- Left half of a toy chameleon's curled tail. It wags, holds the loudspeaker and balances a heavy head, so weight is welcome here.
- Datum: the upright pivot axis; x back, y left from the centre plane, z up from the floor (mm).
- Right half: joins at y 0.
- Body: half sockets for 4 mm pivot pins just below z 30 and above z 51.5. Its opening is 15.8 to each side, and the tail swings 16.6° each way.
- Drive: a 3.92 crank pin circles at radius 6 about x -21, between z 33.5 and 37.2. Stalled, it pushes sideways with 12 N.
- Loudspeaker: 27 across, 5 deep, facing left, centred about x 27, z 81. Two thin leads go forward into the body.
- Rear limit: about x 80.
- 100,000 a year, indoors.

Since weight helps, I give the ABS a 3 mm wall; it costs cooling time in the mould but saves a ballast piece.

The parting runs through the pivot, so each half carries half of both pins, and the body's sockets hold them together. Ahead of the pivot, this half also forms one side of a fork whose 4.24 slot lets the crank pin slide. With the pin at the front of its circle, 12 N acts 14 mm from the slot's end, where the prong is 5.9 wide and 3 high: 168 / 17 is about 10 MPa.

The speaker is glued to a ring inside the curl, behind a grille of thirteen 1.8 mm holes. A 4 mm hole in the root, split by the parting, lets the leads through close to the pivot, where they move least. Two posts with tapered ends take the cross screws, and a dowel lines up the far side of the curl.

The part in CadQuery (millimetres):

```python
"""Tail left. X runs back from the toy's nose, so the pivot axis stands at x 197; left is -Y, and z is up from the floor."""

import math
import cadquery as cq

DRAFT = 0.7
LEAST_DRAFT = 0.55
PILOT, BOSS = 1.7, 4.4  # for tapping screws of 2.2: pilot, boss
SCREW = 6.5
LEAD, SPIGOT, DOWEL, DOWEL_L = 0.5, 1, 2.6, 3  # lead-in of a dowel; how far a screw post enters its well; locating pin of a shell
SIDE = cq.Location(cq.Plane.named("XZ"))  # sketch plane of the left shells: x, z, and height toward -Y


def toward(point, length, angle):
    return point[0] + length * math.cos(math.radians(angle)), point[1] + length * math.sin(math.radians(angle))


TAIL = [((189, 24.2), (189, 51.5), 12.3, 3.4), ((198, 24.3), (197, 51.5), 12.5, 3.4), ((206.5, 24.6), (204, 51.6), 12.8, 3.2), ((217.5, 26.5), (211, 53.3), 13.3, 2.8),
        ((229.8, 33.1), (216.5, 57.3), 13.5, 2.5), ((240.9, 44.1), (220.5, 62.5), 13.3, 2.4), ((247.8, 58.4), (223, 68), 13, 2.4), ((250.2, 74), (224.5, 74), 12.8, 2.4),
        ((248.3, 87.9), (224.5, 78.5), 12.8, 2.4), ((241, 99.2), (223.5, 81.5), 12.8, 2.4), ((231, 104.5), (222, 83), 12.8, 2.4), ((219, 104.6), (220.3, 83.5), 12.6, 2.4),
        ((208.5, 97.3), (218.8, 82.8), 11.3, 2.3), ((205.5, 86), (218, 81), 7.5, 2)]
BALL_AT, BALL_R, BALL_HALF = (220.5, 81), 19.6, 17.2
TAIL_X = 197
TAIL_ROOT = 191
TAIL_Z = (30.1, 51.5)
TAIL_HEEL = 206
TAIL_STEP = 1
TAIL_PIN = 4
TAIL_WALL = 3  # thick for its weight, which balances the head
TAIL_SCREWS, TAIL_DOWELS, TAIL_LEAD_Z, TAIL_LEAD_D = [(211, 91), (198.4, 39.5)], [(240, 66)], 45.3, 4
GRILLE_AT, GRILLE_PITCH, GRILLE_HOLE = (227.7, 80.7), 3.5, 1.8
SPEAKER_AT, SPEAKER_D, SPEAKER_Y = (224.5, 81), 27, 5.8
TAIL_MOTOR_X = 176
TAIL_CRANK_R = 6
TAIL_CRANK_PIN = 4
FORK_Z = (33.5, 36.7)


def side_at(x, z, h=0):
    return cq.Vector(x, -h, z)


def rod(start, end, d):
    start, end = cq.Vector(start), cq.Vector(end)
    return cq.Solid.makeCylinder(d / 2, (end - start).Length, start, end - start)


def peg(root, tip, d, draft=DRAFT):
    """A boss or a cored hole, d across at its tip and wider toward its root."""
    length = (tip - root).Length
    return cq.Solid.makeCone(d / 2 + length * math.tan(math.radians(draft)), d / 2, length, root, tip - root)


def bore(mouth, end, d):
    """A deep cored hole, d across at half its depth."""
    return peg(mouth, end, d - (end - mouth).Length * math.tan(math.radians(LEAST_DRAFT)), LEAST_DRAFT)


def pointed(root, tip, d, draft=DRAFT):
    """A peg with a lead-in."""
    neck = tip + (root - tip).normalized() * (2 * LEAD)
    return peg(root, neck, d, draft).fuse(peg(neck, tip, d - 2 * LEAD, math.degrees(math.atan(0.5))))


def screw_posts(places, depth):
    """Left shell: the posts that the cross screws go into."""
    return [peg(side_at(*p, depth), side_at(*p), BOSS, LEAST_DRAFT) for p in places]


def spigots(places):
    """The tapered ends of those posts, which enter the wells and centre the shells."""
    return [peg(side_at(*p), side_at(*p, -SPIGOT), BOSS - 0.6, 15) for p in places]


def screw_pilots(places):
    return [bore(side_at(*p, -SPIGOT), side_at(*p, SCREW - 1), PILOT) for p in places]


def dowel_posts(places, depth):
    """Between the screws: plain posts in the left shell."""
    return [peg(side_at(*p, depth), side_at(*p), DOWEL + 0.6) for p in places]


def dowels(places):
    return [pointed(side_at(*p), side_at(*p, -DOWEL_L), DOWEL - 0.05) for p in places]


def inset(rings, wall, cap):
    """Rings of points, moved inward square to their surface; the first stays on the parting, the last parallel to the cap."""
    moved, last = [], len(rings) - 1
    for k, ring in enumerate(rings):
        moved.append([])
        for i, p in enumerate(ring):
            along = (ring[(i + 1) % len(ring)] - p).normalized() + (p - ring[i - 1]).normalized()
            legs = [(rings[j + 1][i] - rings[j][i]).normalized() for j in (max(k - 1, 0), min(k, last - 1))]
            a, b = (along.cross(leg).normalized() for leg in legs)
            q = p + (cap * -wall if k == last else (a + b) * (wall / (1 + a.dot(b))))
            moved[-1].append(q if k else cq.Vector(q.x, q.y, 0))
    return moved


def lofted(rings):
    parameters = [0.0]
    for i in range(len(rings[0])):
        step = sum((ring[(i + 1) % len(ring)] - ring[i]).Length for ring in rings) ** 0.75
        parameters.append(parameters[-1] + step)
    return cq.Solid.makeLoft([cq.Wire.assembleEdges([cq.Edge.makeSpline(ring, periodic=True, parameters=parameters)]) for ring in rings])


def pillow(outline, crown, height, wall=0.0, draft=2.0, count=12):
    """A dome on a clockwise outline of (u, v, fullness), highest over crown."""
    rings = []
    spokes = [(cq.Vector(u - crown[0], v - crown[1], 0), n) for u, v, n in outline]
    for k in range(count + 1):
        rise = math.sin(math.radians(87) * k / count)
        lean = rise * height * math.tan(math.radians(draft))
        rings.append([cq.Vector(*crown, height * rise) + out * (math.sqrt(1 - rise ** n) * (1 - lean / out.Length)) for out, n in spokes])
    return lofted(inset(rings, wall, cq.Vector(0, 0, 1)) if wall else rings)


def ball(wall=0.0):
    outline = [(*toward(BALL_AT, BALL_R, -36 * k - 30), 2) for k in range(10)]
    return pillow(outline, BALL_AT, BALL_HALF, wall, count=8).moved(SIDE)


def curl(wall=0.0):
    """The left half of the tail's tube, lofted through arches."""
    arches, up = [], cq.Vector(0, 0, 1)
    for outer, inner, height, n in TAIL:
        a, b = cq.Vector(*outer, 0), cq.Vector(*inner, 0)
        way, half_width, h, points = (b - a).normalized(), (b - a).Length / 2 - wall, height - wall, []
        for k in range(13):
            c, s = math.cos(math.pi * k / 12), math.sin(math.pi * k / 12) * (k < 12)
            r = (abs(c) ** n + s ** n) ** (-1 / n)
            points.append((a + b) * 0.5 - way * ((half_width - 0.05 * h * r * s) * r * c) + up * (h * r * s))
        arch = cq.Edge.makeSpline(points, tangents=[way * 0.06 + up, way * 0.06 - up], parameters=[float(k) for k in range(13)])
        arches.append(cq.Wire.assembleEdges([arch, cq.Edge.makeLine(points[-1], points[0])]))
    return cq.Solid.makeLoft(arches).moved(SIDE)


def tail_trim(wall=0.0):
    """What is taken off the tube's root so that it swings in the body: a flat front, and flats below and above that end in V-shaped steps."""
    def corners(h):
        heel, front, sole, top = TAIL_HEEL + 0.35 * h + wall, TAIL_ROOT + 0.02 * h + wall, TAIL_Z[0] + 0.02 * h + wall, TAIL_Z[1] - TAIL_STEP - 0.02 * h - wall
        return [cq.Vector(x, z, h) for x, z in ((180, 15), (heel, 15), (heel, sole), (front, sole), (front, top), (heel, top), (heel, 58), (180, 58))]
    return cq.Solid.makeLoft([cq.Wire.makePolygon(corners(h), close=True) for h in (-1, 20)], True).moved(SIDE)


def tail_form(wall=0.0):
    return cq.Workplane(obj=curl(wall)).union(ball(wall)).cut(tail_trim(wall))


def tail_prong():
    """One side of the fork that the tail crank's pin works in."""
    slot, tip = TAIL_CRANK_PIN / 2 + 0.12, TAIL_MOTOR_X - TAIL_CRANK_R - 2.5
    plan = [(TAIL_ROOT + 1, 0), (TAIL_MOTOR_X + TAIL_CRANK_R + 3.5, 0), (TAIL_MOTOR_X + TAIL_CRANK_R + 2, -slot), (tip, -slot), (tip + 0.1, -slot - 2.5), (TAIL_ROOT + 1, -slot - 7.5)]
    low, high = FORK_Z[0] + 0.2, FORK_Z[1] - 0.01
    drafted = (
        cq.Workplane("XZ")
        .moveTo((tip - 1 + TAIL_ROOT + 2) / 2, (low + high) / 2)
        .rect(TAIL_ROOT + 2 - (tip - 1), high - low)
        .extrude(11, taper=DRAFT)
    )
    return (
        cq.Workplane("XY", origin=(0, 0, FORK_Z[0]))
        .polyline(plan)
        .close()
        .extrude(FORK_Z[1] - FORK_Z[0])
        .intersect(drafted)
    )


# ring that the speaker is glued on
seat = peg(side_at(*SPEAKER_AT, 18), side_at(*SPEAKER_AT, SPEAKER_Y), SPEAKER_D).cut(
    peg(side_at(*SPEAKER_AT, SPEAKER_Y), side_at(*SPEAKER_AT, 18), SPEAKER_D - 3)
)
room = tail_form(TAIL_WALL)
for post in [*screw_posts(TAIL_SCREWS, 18), *dowel_posts(TAIL_DOWELS, 14), seat]:
    room = room.cut(post)

pins = (
    cq.Workplane(obj=rod((TAIL_X, 0, TAIL_Z[0] - 2.3), (TAIL_X, 0, TAIL_Z[1] + 2.4), TAIL_PIN))
    .union(rod((TAIL_X, 0, TAIL_Z[0] - 0.7), (TAIL_X, 0, TAIL_Z[1] + 0.7), TAIL_PIN + 2.4))
    .intersect(cq.Workplane("XZ", origin=(TAIL_X, 0, 0)).rect(20, 200).extrude(10))
)

half = (
    tail_form()
    .union(pins)
    .union(tail_prong())
    .cut(room)
    .cut(rod((TAIL_ROOT - 1, 0, TAIL_LEAD_Z), (TAIL_ROOT + TAIL_WALL + 1, 0, TAIL_LEAD_Z), TAIL_LEAD_D))  # for the speaker's leads
)
for pin in [*spigots(TAIL_SCREWS), *dowels(TAIL_DOWELS)]:
    half = half.union(pin)
for pilot in screw_pilots(TAIL_SCREWS):
    half = half.cut(pilot)

grille = (
    cq.Workplane("XZ")
    .workplane(offset=SPEAKER_Y + 1)
    .pushPoints([(GRILLE_AT[0] + i * GRILLE_PITCH, GRILLE_AT[1] + j * GRILLE_PITCH) for i in range(-2, 3) for j in range(-2, 3) if abs(i) + abs(j) <= 2])
    .circle(GRILLE_HOLE / 2)
    .extrude(BALL_HALF)
)

result = half.cut(grille)
```
